- Two of these hold a 120 mm fan against a stack of fins, one on each side. No tools to fit or free.
- Datum: the fan's axis at the middle of the fins; x sideways, y towards the fan, z along the stack.
- Fan: 120.8 mm square, from y = 21.5 to 48.5 over its soft pads. Holes of 4.3 mm at x and z = ±52.5. Between its 4.5 mm flanges it narrows to a round waist, at most 62 mm in radius.
- Fins: a tooth leans 20°, its face running from (61.5, 16) inward to (55.5, 18.2). The slot behind it is open from y = 11; from there to the middle the fins' flanges stand at x = 58.5. Lips reach x = 62.5 at y = 21 to 22.5.
- Pull: 5 to 20 N a clip. A finger must free it with less than 30 N.
- Room: x up to 72, y up to 54. The room below y = 0 belongs to the same clips of a second fan, on the stack's far face.
- Warm indoor air, years under load.
- 80,000 a year.

One piece of spring wire can be hook, spring and handle at once, and a CNC wire bender makes it without tooling. The wire is 301 stainless, 1.2 mm, which keeps its spring and does not rust. Bends have an inside radius of 1.8 mm, 1.5 times the wire, so they do not crack.

Each end reaches about 4 mm into a fan hole and bears on its wall. From there the wire wraps round the flange and runs as a long arm through the fan's waist. Long arms make a soft spring, so the pull changes less when sizes vary. They are overbent by 16° at root and ear, for about 11 N by estimate, still to be measured.

An ear carries the wire past the fins' lips. Two short lengths then jog in behind the tooth, whose lean draws them inward. Between them a stepped tab stands clear of the fins for a finger: pulled outward, it frees the clip. Fitted, the clip reaches x = 64.5 and y = 49.7.

The model, in CadQuery:

```python
"""Fan clip, drawn as it sits when fitted; the overbend at root and ear is not in the model, and must be added for the bender."""

from math import cos, radians, sin, tan
import cadquery as cq

seat_y = 21.5
catch_x = 61.5
catch_y = 16
catch_lean = 20
fan_t = 25
fan_holes = 105
pad_proud = 1
clip_d = 1.2
clip_bend = 2.4
hook_off, hook_angle = 1.5, -60  # where each hook bears on the wall of its hole
hook_l, clip_x, wrap_l, elbow, ear, ear_z = 5.5, 61.4, 7.5, (58.5, 31.5), (64, 30.5), 19.5
clip_catch = [(63, ear_z), (60, 16.5), (60, 12)]  # x, z: it jogs in behind the fins' tooth, since the bend's radius needs room
clip_tab = [(62, 8, 12), (62, 8, 5.5), (63.5, 2.5, 5.5)]  # the stepped finger tab, clear of the flanges


def polar(r, angle):
    return r * cos(radians(angle)), r * sin(radians(angle))


def catch_face(x):
    """y of the leaning tooth that holds a clip."""
    return catch_y + (catch_x - x) * tan(radians(catch_lean))


def clip_corners():
    """Hook, arm, ear, the length that drops behind the fins' tooth, and the finger tab; z = 0 is the fan's axis."""
    face = seat_y + fan_t + 2 * pad_proud + clip_d / 2
    hook_x, hook_z = (fan_holes / 2 + off for off in polar(hook_off, hook_angle))
    half = [(hook_x, face - hook_l, hook_z), (hook_x, face, hook_z), (clip_x, face, hook_z), (clip_x, face - wrap_l, hook_z), (*elbow, ear_z), (*ear, ear_z)]
    half += [(x, catch_face(x) - clip_d / 2 / cos(radians(catch_lean)), z) for x, z in clip_catch] + clip_tab
    return half + [(x, y, -z) for x, y, z in half[::-1]]


def bent_wire(corners, bend):
    """A polyline through the corners, each rounded to the bend radius."""
    points = [cq.Vector(*p) for p in corners]
    edges = []
    start = points[0]
    for before, corner, after in zip(points, points[1:], points[2:]):
        along = (corner - before).normalized()
        away = (after - corner).normalized()
        setback = bend * tan(along.getAngle(away) / 2)
        arc_start = corner - along * setback
        arc_end = corner + away * setback
        edges.append(cq.Edge.makeLine(start, arc_start))
        edges.append(cq.Edge.makeTangentArc(arc_start, along, arc_end))
        start = arc_end
    edges.append(cq.Edge.makeLine(start, points[-1]))
    return cq.Wire.assembleEdges(edges)


corners = clip_corners()
d = clip_d
bend = clip_bend

path = bent_wire(corners, bend)
result = cq.Workplane("XZ", origin=corners[0]).circle(d / 2).sweep(path, transition="transformed")
```
